Sliding cover for the left end of an instrument, opened by hand to charge it. It enters from the rear and stops at y 5.

- Datum: front face, middle, bench; x right, y rear, z up. The wall's outer face is x −57.
- Covers a hatch (y 6–35, z 10–30), a slot (y 21–37, up to z 51) and a battery mouth (y 42–79, z 6–25).
- Grooves: floors at z 3.4 (y 14–81) and z 54.3 (y 7–30). Lips 2.3 mm deep cover them, inner faces at x −58.8.
- Wall slot, y 37–68: z 30.2–32.8, undercut behind down to z 27.9 between x −55.8 and −54.0.
- A 12.7 mm threaded jack sticks out at y 17.2, z 43.5.
- At z 9–23 the wall has an edge at y 36.6, open ahead of it. To the rear of the battery mouth, y 79–82, the wall is cut back to x −55.5 at the same height, so that ridge and pad can pass.
- Battery end: x −55.5. In a knock it pushes outward with 14 N at y 60, z 15.
- 300 yearly.

The upper groove ends at y 30, so two edges alone would leave the rear half free to swing out. I add a hooked rib on the back, with a 2 mm neck through the wall slot and a 1.2 mm hook behind it. It holds the tail in above the battery.

The plate is 2.5 mm thick, with edges rebated to 1.2 mm to run behind the lips at 0.3 mm play. The 14 N, carried over 25 mm between lower lip and hook, gives under 8 MPa on a 20 mm strip at the root of the grip grooves.

A notch 13.3 mm wide, open at the front edge, passes round the jack. A sprung tongue 12 mm wide carries a 1.5 mm ridge that catches the wall's edge; it bends 1.2 mm over 21 mm, about 1% strain. Behind it a pad fills the space to the battery and keeps it out of the ridge's way. Five grip grooves lie in line with the ridge.

Rib, spring and plate come as one PA12 powder print, built flat so that the layers run along the tongue.

CAD program (CadQuery, mm):

```python
"""Door. Origin: the brief's datum, on the front face, in the middle, at the bench. It closes the hatch and the battery bay, and its notch takes the jack."""

import math

import cadquery as cq

WIDTH = 114
DEPTH = 68
BOTTOM = 3.5
SIDE = WIDTH / 2
WALL = 2.5
PLAY = 0.3  # between printed faces that slide
LEAD_IN, FUNNEL = 0.4, 1  # chamfers; the larger one where a piece is put in out of sight
DOOR_T, DOOR_Y, DOOR_Z = 2.5, (5, 81), (3.7, 54)
RAIL_LIP = 1.2
RAIL_LAP = 2
HOOK_Y, HOOK_TOP, HOOK_NECK = 24, 32.5, 2  # a hooked rib on its back runs in the wall above the battery, and holds its tail in and down
FLARE_L = 3  # the lead-in at the mouth of each groove, and on what enters it
PAD_Y = 46  # from here back a pad keeps the battery out of the detent's way
DOOR_CORNER = 5
GRIP_GROOVES, GRIP_PITCH, GRIP = 5, 3, (1.2, 1.4, 12)
TONGUE_L, TONGUE_TIP, TONGUE_W, TONGUE_SLOT = 21, 3, 12, 0.8  # the sprung tongue that carries the detent
DETENT_L = 5
DETENT_H = 1.5
DETENT_RAMP = 40
BATTERY = (69, 37, 18.5)  # two 18650 cells in their sleeve
BATTERY_Y, BATTERY_PLAY, BAY_CORNER = 60.5, 0.8, 10  # the bay takes cells of the largest size
BOARD_Y = 8
BOARD_T = 1.6
BOARD_BACK = BOARD_Y + BOARD_T
BOARD_TRAVEL = 11.6
JACK_AT, JACK_AXIS, JACK_BODY = (-43, 43.5), 7.6, (13.3, 14.6, 15)  # BNC, 1/2 inch thread, 9.6 barrel
JACK_THREAD_D = 12.7
JACK_Y = BOARD_BACK + JACK_AXIS
JACK_WAY = (BOARD_BACK + BOARD_TRAVEL - LEAD_IN, BOARD_BACK + BOARD_TRAVEL + JACK_BODY[2] + LEAD_IN)
BAY_Z = (BOTTOM + WALL, BOTTOM + WALL + BATTERY[2] + BATTERY_PLAY)
BAY_X = -SIDE + DETENT_H
DOOR_X = -SIDE - PLAY
DOOR_DETENT = (JACK_WAY[1] - DETENT_L / 2, 16)


def door_section(play):
    """The door's section in x and z, rebated along both edges; with play, its groove."""
    (low, high), back, face, step = DOOR_Z, DOOR_X + min(play, PLAY), DOOR_X - DOOR_T - max(play, 0), DOOR_X - RAIL_LIP - play
    lap = RAIL_LAP + PLAY - min(max(play, 0), PLAY)
    half = [(back, -play), (step, -play), (step, lap), (face, lap)]
    return [(x, low + z) for x, z in half] + [(x, high - z) for x, z in reversed(half)]


def hook_section(play):
    """The door's hooked rib in x and z; with play, its slot in the wall."""
    inner = -SIDE + RAIL_LIP + PLAY
    top, neck, back = HOOK_TOP + play, HOOK_TOP - HOOK_NECK - play, inner + RAIL_LIP + max(play, 0)
    tip = HOOK_TOP - HOOK_NECK - PLAY - RAIL_LAP - min(play, PLAY)
    return [(DOOR_X, top), (back, top), (back, tip), (inner - play, tip), (inner - play, neck), (DOOR_X, neck)]


def track(section, *stations):
    """A section run along y through stations of y and play."""
    wires = [cq.Wire.makePolygon([cq.Vector(x, y, z) for x, z in section(play)], close=True) for y, play in stations]
    return cq.Workplane(obj=cq.Solid.makeLoft(wires, True))


def tongue(body, plane, thickness):
    """A sprung tongue with a ramped detent. The plane lies at the detent, on the plate's face, its x toward the free end."""
    root = cq.Workplane(plane).moveTo(-TONGUE_L, 0)
    slot = root.rect(TONGUE_L + TONGUE_TIP + TONGUE_SLOT, TONGUE_W + 2 * TONGUE_SLOT, centered=(False, True)).extrude(-thickness)
    blade = (
        cq.Workplane(plane)
        .moveTo(-TONGUE_L, 0)
        .rect(TONGUE_L + TONGUE_TIP, TONGUE_W, centered=(False, True))
        .extrude(-thickness)
    )
    foot = DETENT_L / 2
    crest = foot - DETENT_H / math.tan(math.radians(DETENT_RAMP))
    ramp = (
        cq.Workplane(cq.Plane(plane.origin, plane.xDir, -plane.yDir))
        .polyline([(-foot, 0), (foot, 0), (crest, DETENT_H), (-crest, DETENT_H)])
        .close()
        .extrude(TONGUE_W / 2, both=True)
    )
    return body.cut(slot.cut(blade)).union(ramp)


(start, end), (low, high), corner = DOOR_Y, DOOR_Z, DOOR_CORNER
bay_top, grip = BAY_Z[1] + RAIL_LAP, DOOR_DETENT[1]

door = track(door_section, (start, -LEAD_IN), (start + FLARE_L, 0), (end, 0))
door = door.union(track(hook_section, (HOOK_Y, -LEAD_IN), (HOOK_Y + FLARE_L, 0), (DEPTH, 0)))
pad = [(DOOR_X, PAD_Y), (BAY_X - PLAY, PAD_Y + FLARE_L), (BAY_X - PLAY, end), (DOOR_X, end)]
door = door.union(cq.Workplane("XY", origin=(0, 0, grip - TONGUE_W / 2)).polyline(pad).close().extrude(TONGUE_W))

face = (
    cq.Workplane("YZ", origin=(DOOR_X, 0, 0))
    .polyline([
        (start, low + corner), (start + corner, low), (end, low), (end, bay_top), (DEPTH, bay_top), (DEPTH, HOOK_TOP + FUNNEL),
        (JACK_WAY[1], high), (start + FUNNEL, high), (start, high - FUNNEL),
    ])
    .close()
    .extrude(2 * DOOR_T, both=True)
    .edges(cq.selectors.NearestToPointSelector((DOOR_X, end, bay_top)))
    .fillet(BAY_CORNER - 1)
)
jack_d = JACK_THREAD_D + 2 * PLAY
notch = (
    cq.Workplane("YZ", origin=(DOOR_X, JACK_Y - BOARD_TRAVEL / 2, JACK_AT[1]))
    .slot2D(BOARD_TRAVEL + jack_d, jack_d)
    .extrude(2 * DOOR_T, both=True)
)
door = door.intersect(face.cut(notch))

door = tongue(door, cq.Plane((DOOR_X, *DOOR_DETENT), (0, 1, 0), (1, 0, 0)), DOOR_T)
grooves = (
    cq.Workplane("XY", origin=(DOOR_X - DOOR_T, BATTERY_Y, grip))  # in line with the detent
    .rarray(GRIP_PITCH, GRIP_PITCH, 1, GRIP_GROOVES)
    .box(*GRIP)
)
door = door.cut(grooves)

result = door
```
